Job: the rear circuit board of a mixer module. It takes power from the rack's ribbon and plugs onto the board in front of it. About 80 small parts share its rear face. It may fill 30 x 110 mm, centred.

Positions are in mm from that centre, seen from the front:
- Power header on the rear at (8.5, -42): ten pins, 0.64 square, in two columns of five on a 2.54 pitch. The columns run along y.
- Two sockets on the front at (0, 19) and (-8, -39.5): eight legs each, 0.25 x 0.6, in two columns of four on the same pitch.
- Two M2.5 screws from the rear into spacers at (-0.5, -22.5) and (-9.5, -50).

Header and socket legs are 3 long. The main load is the hand that pushes the ribbon plug on. Dry, indoor use; 1,500 a year.

Eighty small parts on one face need area, so I take almost the whole room: 29 x 110 mm, 0.5 mm inside the limit at each side, with 1 mm corner radii. FR4 at 1.6 mm leaves 1.4 mm of the 3 mm legs standing out for solder.

One drill serves all 26 legs. The header pin is the largest, 0.91 mm across its corners, and passes a 1 mm hole; the thin socket legs pass the same hole with more play. The two screw holes are 2.9 mm, 0.4 mm over the thread, so the screws can still enter once the sockets have fixed the board's position.

The outline is routed and the holes drilled from the same data, so neither needs tooling of its own.

The model, in CadQuery:

```python
"""Main board."""

import cadquery as cq

BOARD_W, BOARD_L, BOARD_T, BOARD_R = 29, 110, 1.6, 1
SPACERS = [(-0.5, -22.5), (-9.5, -50)]
SCREW_HOLE = 2.9
HEADER = (8.5, -42)
HEADER_PITCH = 2.54
HEADER_PINS = [(s * HEADER_PITCH / 2, k * HEADER_PITCH) for k in range(-2, 3) for s in (-1, 1)]  # -12 V pair first
HEADER_HOLE = 1
LINKS = [(0, 19), (-8, -39.5)]  # audio and rails; control voltages and references
LINK_PINS = [(s * HEADER_PITCH / 2, (k - 1.5) * HEADER_PITCH) for k in range(4) for s in (-1, 1)]
holes = [([HEADER], HEADER_PINS, HEADER_HOLE), (LINKS, LINK_PINS, HEADER_HOLE)]

board = cq.Workplane("XY").rect(BOARD_W, BOARD_L).extrude(BOARD_T).edges("|Z").fillet(BOARD_R)

for places, pins, d in [*holes, (SPACERS, [(0, 0)], SCREW_HOLE)]:
    points = [(x + px, y + py) for x, y in places for px, py in pins]
    board = board.cut(cq.Workplane("XY").pushPoints(points).circle(d / 2).extrude(BOARD_T))

result = board
```
